- Keeps dust and fingers off a toothed belt drive on the side of a robot wrist. One design serves both sides.
- Datum: the wrist's machined side face, z = 0; x = 0 is the bend axis.
- The face is bounded by an arc of 72 mm radius at x = 0 and one of 58 mm at x = −212, joined by tangents.
- Four M5 threads, 9 mm deep, at (−84, ±52) and (−236, ±40).
- Inside: pulleys, belt and tensioner up to z = 44, and a flange 130 mm across and 10 mm high at x = 0.
- Only knocks load it. It comes off whenever the belt is tensioned.
- Spatter and grinding dust; 40 a year.

Forty covers a year do not repay a mould, so this is printed in PA12 nylon. That also allows closed screw posts with deep wells, which sheet metal would need as extra parts.

The rim follows the wrist's outline exactly. Because that is symmetrical about x, the same cover fits left and right. The shell is 50 mm high with walls of about 3 mm. Its inside ends at z = 47, which is 3 mm over the pulleys, and at the rim it leaves about 4 mm round the 130 mm flange. Toward the top the sides lean in by 20 mm, and the posts end flush with them, so that no edge stands out to catch cables.

The four posts stand on the face and carry the screw heads only 8 mm above it. An M5 × 16 screw therefore holds 8 mm in the thread and presses a short, solid column instead of the thin roof.

The posts run up into the roof and end flush with the shell's outside. Plain round posts up to z = 44 would miss two needs. At x = −84 the roof's underside lies up to 2 mm higher, and a slit 9 mm wide would let dust from each well into the belt drive. Outside, such posts would stand out of the leaning sides by 4 mm at x = −84 and 7 mm at x = −236, with an edge that can catch a cable.

Where a well breaks through the leaning side, its outer lip runs out to a thin edge of about 22°. After printing, this lip is filed to a radius of 0.5 mm, which lowers it by about 2 mm.

The part in CadQuery (millimetres):

```python
"""Wrist cover. Here the wrist's side face lies on z = 68, so heights are 68 more than in the brief."""

import math
import cadquery as cq

CLEAR = {3: 3.4, 4: 4.5, 5: 5.5, 6: 6.6, 8: 9, 10: 11, 12: 13.5, 16: 17.5, 20: 22}
HEAD = {3: 5.5, 4: 7, 5: 8.5, 6: 10, 8: 13, 10: 16, 12: 18, 16: 24, 20: 30}  # ISO 4762


def polar(r, angle):
    return r * math.cos(math.radians(angle)), r * math.sin(math.radians(angle))


def pierce(body, d, points, z0, z1):
    return body.cut(cq.Workplane("XY", origin=(0, 0, z0)).pushPoints(points).circle(d / 2).extrude(z1 - z0))


H_CHEEK = 68
H_COVER_Y = 118
H_CHEEK_R, H_CHEEK_REAR = 72, (-212, 58)
H_WRIST_COVER_SCREWS = [(x, s * z) for x, z in ((-84, 52), (-236, 40)) for s in (-1, 1)]


def cheek(inset, z):
    """The outline of a cheek of the wrist, as a wire at height z."""
    (x, r), lean = H_CHEEK_REAR, math.degrees(math.acos((H_CHEEK_R - H_CHEEK_REAR[1]) / -H_CHEEK_REAR[0]))
    (u, v), big, small = polar(1, 180 - lean), H_CHEEK_R - inset, r - inset
    return (
        cq.Workplane("XY", origin=(0, 0, z))
        .moveTo(big * u, -big * v)
        .threePointArc((big, 0), (big * u, big * v))
        .lineTo(x + small * u, small * v)
        .threePointArc((x - small, 0), (x + small * u, -small * v))
        .close()
        .val()
    )


def loft(*wires):
    return cq.Workplane(obj=cq.Solid.makeLoft(list(wires), ruled=True))


def screw_wells(body, points, m, floor, top, seat):
    """Screw holes from z = floor to top, with the heads sunk to seat."""
    body = pierce(body, CLEAR[m], points, floor, top)
    return pierce(body, HEAD[m] + 1.5, points, seat, top)


room = loft(cheek(3, H_CHEEK), cheek(4, H_CHEEK + 22), cheek(12, H_COVER_Y - 9), cheek(21, H_COVER_Y - 3))
room = pierce(room, HEAD[5] + 5, H_WRIST_COVER_SCREWS, H_CHEEK, H_COVER_Y)  # the screw posts stay, up into the roof and flush with the sides

cover = loft(cheek(0, H_CHEEK), cheek(1, H_CHEEK + 22), cheek(9, H_COVER_Y - 8), cheek(20, H_COVER_Y))
cover = cover.cut(room)
cover = screw_wells(cover, H_WRIST_COVER_SCREWS, 5, H_CHEEK, H_COVER_Y + 1, H_CHEEK + 8)  # their thin outer lips are filed round after printing

result = cover
```
